An air cylinder raises a wooden boom by pushing on its tail. We need the piece that joins the cylinder's plunger to the boom.

Use the boom's top face as datum. The boom is 39 mm wide and 10 mm thick, and swings between posts 40 mm apart. A 4 mm wooden pin, 34 mm long, lies across the boom with its axis 20.7 mm above the face. The plunger's eye turns on it, centred over the boom. The eye's neck is 10 mm wide, and an 18 mm thumb disc follows 4.5 mm beyond the pin; both must swing freely. The pin is kept in place by rubber rings pushed on from outside.

The plunger pushes and pulls with up to 10 N. This force leans 40 to 66° from square to the boom, along its length. Pupils fit the piece with a screwdriver. Production is 3,000 a year, for indoor classroom use.

The pin needs support on both sides of an 18 mm disc, so I bend a U from 0.76 mm DC01 strip, 10 mm wide. The legs stand 19.9 mm apart inside, which leaves about 1 mm each side of the disc. At 21.4 mm outside, the U leaves room for a ring on each end of the pin.

The flat is a strip with seven holes at 10 mm pitch. The middle hole, 3.2 mm, takes one screw into the boom. The top holes are opened to 4.3 mm for the pin, 20.7 mm up. The bends, 1 mm inside radius, run through the holes next to the middle one.

At 66° lean, 9.1 N acts along the boom. That is about 8 MPa in the legs at the bend holes. The foot is only 10 mm long, so when the plunger pulls, the screw sees 9.1 × 20.7 / 5 + 4 = 42 N. Laser cutting needs no die for one piece a kit, and red paint keeps off rust.

The model, in CadQuery:

```python
"""Lift bracket."""

from math import radians
import cadquery as cq

DOWEL_RUN = 4.3
PITCH, LINK_W, LINK_T, LINK_HOLE, LINK_PIN_HOLE, LINK_CORNER = 10, 10, 0.76, 3.2, DOWEL_RUN, 0.6
BRACKET_HOLES = 7
BRACKET_R = 1
BRACKET_K = 0.43
BRACKET_BEND = radians(90) * (BRACKET_R + BRACKET_K * LINK_T)  # the bends run through the second holes
BRACKET_FLAT = PITCH - BRACKET_BEND / 2
BRACKET_HOLE_Z = BRACKET_R + LINK_T + BRACKET_FLAT
LIFT_PIN_Z = BRACKET_HOLE_Z + PITCH
BRACKET_TOP = BRACKET_HOLE_Z + (BRACKET_HOLES / 2 - 2) * PITCH
BRACKET_OUT = BRACKET_FLAT + BRACKET_R + LINK_T  # outer face of a leg


def wrapped_hole():
    """A hole that a square bend runs through: round as seen on either leg."""
    across = cq.Workplane("XZ").circle(LINK_HOLE / 2 + 0.05).extrude(PITCH / 2, both=True)
    return cq.Workplane("XY").circle(LINK_HOLE / 2).extrude(PITCH / 2, both=True).intersect(across)


bracket = (
    cq.Workplane("YZ")
    .moveTo(0, 0)
    .lineTo(BRACKET_FLAT, 0)
    .tangentArcPoint((BRACKET_OUT, BRACKET_R + LINK_T), relative=False)
    .lineTo(BRACKET_OUT, BRACKET_TOP)
    .lineTo(BRACKET_OUT - LINK_T, BRACKET_TOP)
    .lineTo(BRACKET_OUT - LINK_T, BRACKET_R + LINK_T)
    .tangentArcPoint((BRACKET_FLAT, LINK_T), relative=False)
    .lineTo(0, LINK_T)
    .close()
    .extrude(LINK_W / 2, both=True)
    .edges("|Y and >Z")
    .fillet(LINK_CORNER)
)
for z, d in ((BRACKET_HOLE_Z, LINK_HOLE), (LIFT_PIN_Z, LINK_PIN_HOLE)):
    bracket = bracket.cut(cq.Workplane("XZ", origin=(0, 0, z)).circle(d / 2).extrude(2 * PITCH, both=True))
bracket = bracket.cut(wrapped_hole().translate((0, PITCH, BRACKET_HOLE_Z - PITCH)))
bracket = bracket.mirror("XZ", union=True)
bracket = bracket.cut(cq.Workplane("XY").circle(LINK_HOLE / 2).extrude(LINK_T))

result = bracket
```
